Five cord spools in a prosthetic hand turn independently on one common shaft, which is the part wanted here.

- Spools: stainless steel, bore 3.03 mm, 9.7 mm long, up to 45 rpm in either direction, in short bursts.
- Case: printed nylon, 70 mm long outside, its length true only to a few tenths. A wall stands on each side of every spool, 10.1 mm apart, all bored 3.03 mm in line.
- Load: up to 210 N on a spool, from cord and gear together.
- It must slide out endwise for service without the case being opened, and must not wander in use.
- Beyond each end of the case there is 3.5 mm of room in the hand. For service the case is lifted out of the hand first.
- Hardly ever greased, dry surroundings.
- 100 a year.

Stainless spools on a stainless shaft would gall with so little grease, so the shaft is phosphor bronze. Drawn 3 mm bar already has the right diameter and finish for the 3.03 mm bores, and only the ends are turned.

Strength is no trouble. Even with a spool's 210 N taken as a point load in the middle of its 10.1 mm span, the bending stress is 210 × 10.1 / 4 / 2.65 = 200 MPa, within hard-drawn bronze. On the spool's bore the pressure is about 7 MPa.

A head at one end would let it out one way only. I cut a groove for a standard clip near each end instead, 2.3 mm in diameter and 0.7 mm wide. With one clip off, the shaft slides out. The grooves start 0.3 mm outside the case's nominal faces, which allows for the print. With 0.9 mm left beyond each groove, the shaft is 73.8 mm long and stands out 1.9 mm at each end. Small chamfers help it through the bores.

The part in FreeCAD (millimetres):

```python
"""Spool shaft."""

import FreeCAD as App
import Part
from FreeCAD import Vector

PIN_D = 3
PIN_CHAMFER = 0.3
CASE_X = (-38.6, 31.4)
CLIP_GROOVE = (2.3, 0.7)
CLIP_END = 0.9
CLIP_PLAY = 0.3                                         # from each groove to the printed case
SPOOL_SHAFT = CASE_X[1] - CASE_X[0] + 2 * (CLIP_PLAY + CLIP_GROOVE[1] + CLIP_END)


def pin(length, d=PIN_D, end=PIN_CHAMFER):
    part = Part.makeCylinder(d / 2, length)
    return part.makeChamfer(end, [e for e in part.Edges if isinstance(e.Curve, Part.Circle)])


groove, wide = CLIP_GROOVE
part = pin(SPOOL_SHAFT)
for z in (CLIP_END, SPOOL_SHAFT - CLIP_END - wide):
    base = Vector(0, 0, z)
    ring = Part.makeCylinder(PIN_D, wide, base).cut(Part.makeCylinder(groove / 2, wide, base))
    part = part.cut(ring)

result = part
Part.show(result)
```
